Please design the upright leg for the stand of a laboratory vacuum chamber. One pattern serves all six places.

Heights are from the floor. The leg's lower end is at 40 mm, where the M8 stud of a levelling foot enters it by 16 mm. A 30 mm wide top rail lies across its upper end, with its underside at 870. Rails 30 mm square butt against its sides, centred at 90 and 535. Bought corner brackets join them, each leg of a bracket held by an M6 screw in a sliding nut for slot 8. Users will hang instruments anywhere on the leg with the same nuts, without drilling.

In use a leg carries up to 1 kN. If the pump's rotor seizes, a foot may see about 880 N sideways. The brackets may then give, at an estimated 60 N m still to be tested, but the leg must stay whole.

We need 240 a year, for indoor use.

Instruments and brackets must fix anywhere without drilling, so the leg is a length of stock 30 x 30 aluminium profile with a slot 8 in each face. The four faces are alike, so one pattern suits corner and middle places. A sliding nut goes in only at a slot's end. In the finished stand the top rail shuts the upper end, and the brackets' own nuts block the slots they sit in, so spare nuts for instruments must be slid into those slots before the brackets go on. The slots on the stand's outside stay open from below.

It is sawn to 830 mm, from the foot's 40 to the rail's underside at 870. The rail rests on the end face, so its weight doesn't hang on bracket friction.

The profile's 6.8 mm core hole is already the tapping size for M8, so the foot needs only a thread in the lower end. That thread is 20 mm deep, 4 more than the stud uses, which leaves travel for levelling. Between thread and slot floor 2 mm of metal remains.

The section modulus is about 2470 mm³, so the leg yields at 170 MPa x 2470 mm³ = 420 N m. The brackets, at an estimated 60, give first; the foot's thread is to be tested.

The model, in CadQuery:

```python
"""Leg. z = 0 is its lower end, 40 mm above the floor."""

import cadquery as cq

BAR, BAR_R, SLOT, SLOT_LIP, SLOT_ROOM, SLOT_DEPTH, CORE_HOLE = 30, 2, 8.2, 2.2, 16.5, 9, 6.8
TOP_Z = 885
FOOT_H = 40
FOOT_THREAD = 20
LEG_L = TOP_Z - BAR / 2 - FOOT_H
SLOT_BEVEL = 4


def profile(length):
    h, floor = BAR / 2, BAR / 2 - SLOT_DEPTH
    half = [(h, SLOT / 2), (h - SLOT_LIP, SLOT / 2), (h - SLOT_LIP, SLOT_ROOM / 2), (floor + SLOT_BEVEL, SLOT_ROOM / 2),
            (floor, SLOT_ROOM / 2 - SLOT_BEVEL)]
    slot = cq.Workplane("XY").polyline(half + [(x, -y) for x, y in reversed(half)]).close().extrude(length)
    part = cq.Workplane("XY").rect(BAR, BAR).extrude(length).edges("|Z").fillet(BAR_R)
    for angle in (0, 90, 180, 270):
        part = part.cut(slot.rotate((0, 0, 0), (0, 0, 1), angle))
    return part.faces(">Z").workplane(origin=(0, 0, length)).hole(CORE_HOLE)


bar = profile(LEG_L)
result = bar.faces("<Z").workplane(origin=(0, 0, 0)).hole(8, FOOT_THREAD)  # M8 for the foot
```
